A cabinet door and a side flap each stop at 90° on a slotted stay. The stay's slot runs on a shoulder screw, and this part carries that screw on the cabinet's frame.

- The frame is square steel tube, 50 mm wide, with 5 mm corner radii.
- The screw's seat lies 20 mm off the tube's face and parallel to it.
- At the door the screw's axis is on the tube's centreline. At the flap it is 7 mm to one side. The same part must suit both.
- The screw has a 6 mm shoulder and an M5 thread 6 mm long.
- The stay pulls sideways, 3.5 mm above the seat, with up to 350 N when someone pushes the open door.
- Indoor use.
- 240 a year.

The part is a short post with a thread in its end, so I saw it from round bar, then drill and tap it. S235 welds straight to the tube.

The flap position sets the diameter. With the axis 7 mm off centre, the flat of the tube ends 25 − 5 − 7 = 13 mm away. A 25 mm bar reaches 12.5 mm, so its whole foot stands on flat metal. On that side a 3 mm fillet runs 2.5 mm onto the tube's corner, which has fallen away by only 0.7 mm there, and the weld fills that. Being round, the block needs no turning to position.

The length is the 20 mm that the seat asks for. At the weld, 350 N × 23.5 mm = 8.2 N m. Only the fillet carries it: 3 mm high, it has a throat of 2.1 mm and a section modulus of π × 12.5² × 2.1 = 1030 mm³, which makes 8 MPa. That is little for S235.

The M5 thread is 8.2 mm deep for the 6 mm screw, with the drill going three pitches further. It is blind, so the welded end stays solid.

The part in CadQuery (millimetres):

```python
"""Stay block. The screw's seat lies on z = 0, and the end welded to the tube on z = -20."""

import cadquery as cq

PITCH = {3: 0.5, 4: 0.7, 5: 0.8, 6: 1, 8: 1.25, 10: 1.5, 16: 2}
STAY_BLOCK_D = 25
STAY_BLOCK_H = 20
PLATE_THREAD = 8.2


def tapped(body, face, m, depth):
    """Blind threads, drilled three pitches deeper."""
    return (
        body.faces(face).workplane().hole(m, depth)
        .faces(face).workplane().hole(round(m - PITCH[m], 1), depth + 3 * PITCH[m])
    )


block = cq.Workplane("XY").circle(STAY_BLOCK_D / 2).extrude(-STAY_BLOCK_H)

result = tapped(block, ">Z", 5, PLATE_THREAD)
```
